I need the last spur gear before the reducer that tilts a robot's wrist.

It sits on the reducer's input shaft: 25.04 mm across and 17 mm long from a shoulder, with an 8 × 7 × 14 mm key centred 8 mm from that shoulder. The shoulder is your datum. An idler drives the gear: module 2, 84 teeth, 20°, no profile shift, axis 145 mm away, teeth from 0 to 17 mm. A lid closes the oil-filled chamber 20 mm from the shoulder. The boss of its oil plug, 30 mm across and 80 mm from the gear's axis, reaches in to 10 mm from the shoulder.

Torque is 13 Nm for long and 33 Nm at peak, in both directions, at up to 2,400 rpm. The shop can grind bores but not teeth, and nobody will adjust the mesh. Numbers: one per robot, 1,500 a year.

The centre distance fixes the teeth: 2 × 145 / 2 − 84 = 61, which makes 126 mm over the tips.

The load is small. 33 Nm at a pitch radius of 61 mm is 540 N, or roughly 40 MPa in the tooth roots over a 16 mm face. Wear matters more than strength, so the gear is 16MnCr5, hobbed and case-hardened. The flanks stay as they come from hardening, and 0.08 mm of play is cut into the teeth to allow for their distortion.

The bore can be ground, and is, to 25 mm. It presses onto the shaft with 0.04 mm, which centres the gear and takes up the rattle of reversing loads. A keyway, 3.3 mm deep and open at both ends so that it can be broached, backs up the fit.

The blank is a plain disc without a hub. Its 16 mm lie within the idler's face and stay 4 mm clear of the lid's inner face. The oil plug's boss stands beside the teeth, and the tips pass it at 80 − 15 − 63 = 2 mm.

CAD program (build123d, mm):

```python
"""Axis 5 wheel. The shaft's shoulder is at z = -14, and the gear runs from there to z = -30."""

import math
from collections import namedtuple
from functools import cache
from build123d import *

EDGE = 0.5  # lead-in chamfer
PLAN = Plane.XY  # sketch x, y; depth z
CUT = Mode.SUBTRACT


def polar(radius, angle, at=(0, 0)):
    return at[0] + radius * math.cos(math.radians(angle)), at[1] + radius * math.sin(math.radians(angle))


def outline(points):
    """The face inside corners (x, y) or (x, y, radius)."""
    corners = [Vector(p[0], p[1]) for p in points]
    arcs = []
    for k, corner in enumerate(corners):
        if len(points[k]) == 2:
            arcs.append([corner])
            continue
        back, on = ((corners[j % len(corners)] - corner).normalized() for j in (k - 1, k + 1))
        half, r = math.radians(back.get_angle(on)) / 2, points[k][2]
        leg = r / math.tan(half)
        arcs.append([corner + back * leg, corner + (back + on).normalized() * (r / math.sin(half) - r), corner + on * leg])
    edges = []
    for arc, following in zip(arcs, arcs[1:] + arcs[:1]):
        if len(arc) == 3:
            edges.append(Edge.make_three_point_arc(*arc))
        edges.append(Edge.make_line(arc[-1], following[0]))
    return Face(Wire(edges))


def prism(plane, face, z0, z1, mode=Mode.ADD):
    extrude(plane.offset(z0) * face, amount=z1 - z0, dir=plane.z_dir, mode=mode)


def turned(plane, points, mode=Mode.ADD, arc=360):
    """Revolves corners (r, z) about the plane's normal."""
    upright = Plane(plane.origin, x_dir=plane.x_dir, z_dir=-plane.y_dir)
    revolve(upright * outline(points), Axis(plane.origin, plane.z_dir), arc, mode=mode)


Round = namedtuple("Round", "outside bore lead", defaults=((), None))
LEAD_ANGLE = 20  # DIN 3760


def steps(sizes, side, square=(), lead=None):
    """Corners (r, z) of a stepped outside (side 1) or bore (side -1), with a chamfer on each edge that stands out, but at the places that stay square."""
    places, diameters, points = sizes[::2], sizes[1::2], []
    for k, d in enumerate(diameters):
        for z, j, way in ((places[k], k - 1, 1), (places[k + 1], k + 1, -1)):
            stands_out = d > 0 and z not in square and (not 0 <= j < len(diameters) or side * (d - diameters[j]) > 2 * EDGE)
            depth, length = (lead[1], lead[1] / math.tan(math.radians(LEAD_ANGLE))) if lead and z == lead[0] else (EDGE, EDGE)
            points += [(d / 2 - side * depth, z), (d / 2, z + way * length)][::way] if stands_out else [(d / 2, z)]
    return points


def stepped(shape, square=()):
    bore = shape.bore or (shape.outside[0], 0, shape.outside[-1])
    turned(PLAN, steps(shape.outside, 1, square, shape.lead) + steps(bore, -1)[::-1])


Gear = namedtuple("Gear", "module teeth shift backlash", defaults=(0, 0.08))


def tip(gear):
    return gear.module * (gear.teeth + 2 + 2 * gear.shift)


def gap_angle(gear, r):
    """Half the angle of the gap that the hob leaves at radius r."""
    pitch, slope = gear.module * gear.teeth / 2, math.tan(math.radians(20))
    root = pitch + gear.module * (gear.shift - 1.25)
    reach = math.acos(min(root / r, 1))
    turns = [reach * k / 40 for k in range(-40, 41)]
    flank = lambda x: math.pi * gear.module / 4 + gear.backlash / 2 + (x - pitch - gear.shift * gear.module) * slope
    return math.degrees(max(t + (flank(r * math.cos(t)) - r * math.sin(t)) / pitch for t in turns))


def toothed(gear):
    """The gear's outline."""
    root = tip(gear) / 2 - 2.25 * gear.module
    flank = [(r, gap_angle(gear, r)) for r in (root + gear.module * f for f in (0, 0.06, 0.2, 0.45, 0.8, 1.3, 1.8, 2.25))]
    edges = []
    for k in range(gear.teeth):
        middle, following = 360 * k / gear.teeth, 360 * (k + 1) / gear.teeth
        down, up = [polar(r, middle - a) for r, a in flank[::-1]], [polar(r, middle + a) for r, a in flank]
        edges += [Edge.make_spline(down), Edge.make_line(down[-1], up[0]), Edge.make_spline(up)]
        edges.append(Edge.make_three_point_arc(up[-1], polar(tip(gear) / 2, (middle + following) / 2), polar(tip(gear) / 2, following - flank[-1][1])))
    return Face(Wire(edges))


def face_of(shape, gear):
    """Where the teeth start and end on a round piece."""
    k = 2 * shape.outside[1::2].index(tip(gear))
    return shape.outside[k], shape.outside[k + 2]


def geared(shape, gear):
    """A round piece with teeth on the step that has the gear's tip diameter."""
    prism(PLAN, toothed(gear), *face_of(shape, gear))
    if len(shape.outside) > 3:
        stepped(Round([size - 6 * gear.module if k % 2 and size == tip(gear) else size for k, size in enumerate(shape.outside)], lead=shape.lead), square=face_of(shape, gear))
    if shape.bore:
        turned(PLAN, [(0, shape.bore[0]), *steps(shape.bore, -1), (0, shape.bore[-1])], CUT)


def block(x0, x1, y0, y1, z0, z1, mode=Mode.ADD):
    add(Solid.make_box(x1 - x0, y1 - y0, z1 - z0, Plane((x0, y0, z0))), mode=mode)


KEY_OVER = 3.3  # depth of a DIN 6885 keyway in the hub


def keyway(bore, width, z0, z1):
    block(0, bore / 2 + KEY_OVER, -width / 2, width / 2, z0, z1, CUT)


WHEEL_5_SEAT, WHEEL_5_BORE, WHEEL_5_KEY = 14, 25, (8, 7, 14)


def keyed_gear(shape, gear, key):
    z0, z1 = shape.outside[0], shape.outside[-1]
    geared(shape, gear)
    keyway(round(shape.bore[-2]), key[0], z0, z1)


WHEEL_5 = Gear(2, 61)
WHEEL_5_SHAPE = Round((-WHEEL_5_SEAT - 16, tip(WHEEL_5), -WHEEL_5_SEAT), (-WHEEL_5_SEAT - 16, WHEEL_5_BORE, -WHEEL_5_SEAT))


@cache
def make_wheel_5():
    with BuildPart() as wheel:
        keyed_gear(WHEEL_5_SHAPE, WHEEL_5, WHEEL_5_KEY)
    return wheel.part


result = make_wheel_5()
```
